This part joins a robot's head to the inner ring of its neck bearing and passes on the turning servo's torque. Datum: the turning axis and the inner ring's underside; the ring is 25 mm in bore, 28.8 outside and 7 high. The outer ring begins at 29.3 mm.

- **Above:** the head's yoke rests on the ring. It has three pilot holes for 2.9 mm screws on a 9 mm radius, at 0°, 120° and 240°, and a round socket of 7.4 mm, 2.9 deep, with a flat 2.7 from the axis at 180°.
- **Below:** the servo's single-arm horn points to 180°. Its hub is 7 mm across, its tip 3.8 wide at a radius of 14.5, its upper face 2.6 below datum. It may push round but not sideways.
- **Around:** a chamber of 17 mm radius, 7.5 deep. Two fixed blocks from 14.4 mm outward begin at ±62° and must stop the head at ±50°.

Loads: 0.56 N·m tilting, 0.5 N·m against a stop. Twenty a year.

The ring may have hardly any play, so the spigot is turned to 24.98 mm. A print doesn't hold that. Acetal turns cleanly and is strong enough; spigot, shoulder and peg come from one chucking, so they run true.

The 28 mm shoulder bears on the inner ring only. The spigot is 6.6 mm high in a 7 mm ring, so the three screws clamp the ring and not the hub. A 7 mm peg with a flat clocks the yoke.

The horn's slot is milled from below, 3 mm deep. It fits the horn with 0.07 mm a side at the shoulder's rim and leaves 0.4 mm round the horn's hub, so a servo that sits off centre can't push the bearing sideways. The drive itself still does, since a single arm pushes on one side only: the servo's 0.18 N·m at stall is 13 N at 13.9 mm. "Not sideways" is missed by that much, and no floating slot can cure that with a single arm. What must change is the brief: its owner has to allow 13 N sideways, which the bearing, rated for over 1000 N, carries. Until then the need stands and is missed.

A lug 24° wide meets the blocks: 62° less 12° gives 50°. It reaches out to 16.6 mm; 0.5 N·m at about 15.5 mm is 32 N on 9 mm², under 4 MPa. Two small round reliefs at its root clear the blocks' corners.

CAD program (build123d, mm):

```python
"""Pan hub. Three screws draw it and the yoke onto the bearing's inner ring. The horn floats in its slot, so that the servo needn't sit dead on the axis.
The datum, the inner ring's underside, is at z = -32.5; +z is up."""

from build123d import *

Z = Vector(0, 0, 1)
SIDES = (1, -1)
CUT, UPWARD = Mode.SUBTRACT, (Align.CENTER, Align.CENTER, Align.MIN)
PILOT_CLEAR = 3.2
PLAY = 0.2  # a side, round printed pieces
LEAD_IN = 0.4
PEG_D, PEG_FLAT = 7, 2.7  # the keyed peg: its diameter, and its flat's distance from the axis
HORN_HUB = 7
HORN_TIP = 3.8
HORN_HOLES = (6.5, 8.5, 10.5, 12.5, 14.5)
HORN_SINK = 2
DECK_Z = -23.5
DECK_LIP = 2
RACE_BORE = 25
RACE_W = 7
RACE_FIT = 0.02
NIP = 0.4  # each ring stands so far out of its seat, so that the screws clamp it end to end
RACE_TOP, RACE_LOW = DECK_Z - DECK_LIP, DECK_Z - DECK_LIP - RACE_W
SPIGOT_D = RACE_BORE - RACE_FIT
SPIGOT_TOP = RACE_TOP - NIP
SHOULDER_D, HUB_FLANGE, HUB_PEG, HUB_SCREW_R = 28, 4.6, 2.7, 9
HUB_LOW = RACE_LOW - HUB_FLANGE
ROOM_R = 17
PAN_LUG = 12
FLOAT = 0.1


def level(z):
    return Plane.XY.offset(z)


def facing(at, out, along=None):
    """A place whose z points along "out"; for a hole that is the way it is drilled."""
    return Location(Plane(origin=at, x_dir=along, z_dir=out))


def span(u0, u1, v0, v1, r=0):
    """A rectangle between its sides."""
    with BuildSketch(mode=Mode.PRIVATE) as shape:
        with Locations(((u0 + u1) / 2, (v0 + v1) / 2)):
            Rectangle(abs(u1 - u0), abs(v1 - v0))
        if r:
            fillet(shape.vertices(), r)
    return shape.sketch


def lever(a, ra, b, rb):
    """The outline round two circles."""
    a, b = Vector(a), Vector(b)
    way = (b - a).normalized()
    lean = (ra - rb) / (b - a).length
    normals = [way * lean + Z.cross(way) * s * (1 - lean ** 2) ** 0.5 for s in SIDES]
    with BuildSketch(mode=Mode.PRIVATE) as shape:
        with BuildLine():
            for n in normals:
                Line(a + n * ra, b + n * rb)
            ThreePointArc(a + normals[0] * ra, a - way * ra, a + normals[1] * ra)
            ThreePointArc(b + normals[0] * rb, b + way * rb, b + normals[1] * rb)
        make_face()
    return shape.sketch


def sector(inner, outer, start, end):
    """Part of a ring, between two angles."""
    arcs = [[Vector(r, 0).rotate(Axis.Z, a) for a in (start, (start + end) / 2, end)] for r in (inner, outer)]
    with BuildSketch(mode=Mode.PRIVATE) as shape:
        with BuildLine():
            for arc in arcs:
                ThreePointArc(*arc)
            for k in (0, -1):
                Line(arcs[0][k], arcs[1][k])
        make_face()
    return shape.sketch


def holes(table, tip=0):
    """Cuts flat-bottomed holes (mouth, direction, diameter, depth) in the part that is being built."""
    for at, way, d, depth in table:
        with Locations(facing(at, way)):
            Cylinder(d / 2, depth, align=UPWARD, mode=CUT)
            if tip:
                with Locations((0, 0, depth)):
                    Cone(d / 2, 0, tip * d, align=UPWARD, mode=CUT)


STOP_TOP = RACE_LOW - 0.5
HUB_SCREWS = [tuple(Vector(HUB_SCREW_R, 0).rotate(Axis.Z, a))[:2] for a in (0, 120, 240)]
HUB_LUG_R, HUB_LUG_ROOT = ROOM_R - 2 * PLAY, SHOULDER_D / 2 + PLAY
HUB_RELIEFS = [tuple(Vector(HUB_LUG_ROOT, s * PILOT_CLEAR / 2).rotate(Axis.Z, s * PAN_LUG))[:2] for s in SIDES]  # they clear the lug's corners for the stop blocks
HUB_SLOT_R, HUB_SLOT_TIP_R, HUB_SLOT_DEPTH = HORN_HUB / 2 + 2 * PLAY, HORN_TIP / 2 + FLOAT / 2, HORN_SINK + 1

spigot, top = SPIGOT_D / 2, SPIGOT_TOP
with BuildPart() as hub:
    with BuildSketch(Plane.XZ):
        Polygon((0, HUB_LOW), (SHOULDER_D / 2, HUB_LOW), (SHOULDER_D / 2, RACE_LOW), (spigot, RACE_LOW),
                (spigot, top - LEAD_IN), (spigot - LEAD_IN, top), (0, top), align=None)
    revolve(axis=Axis.Z)
    with BuildSketch(level(top)):  # peg
        Circle(PEG_D / 2)
    extrude(amount=HUB_PEG)
    chamfer(hub.edges().group_by(Axis.Z)[-1], LEAD_IN)
    with BuildSketch(level(top)):  # its flat
        add(span(-PEG_D, -PEG_FLAT, -PEG_D, PEG_D))
    extrude(amount=HUB_PEG, mode=CUT)
    with BuildSketch(level(HUB_LOW)):  # stop lug
        add(sector(spigot, HUB_LUG_R, -PAN_LUG, PAN_LUG))
    extrude(amount=STOP_TOP - HUB_LOW)
    with BuildSketch(level(HUB_LOW)):  # slot, which fits the horn at its tip only
        add(lever((0, 0), HUB_SLOT_R, (-HORN_HOLES[-1], 0), HUB_SLOT_TIP_R))
    extrude(amount=HUB_SLOT_DEPTH, mode=CUT)
    holes([((x, y, HUB_LOW), Z, PILOT_CLEAR, top - HUB_LOW) for x, y in HUB_SCREWS + HUB_RELIEFS])

result = hub.part
```
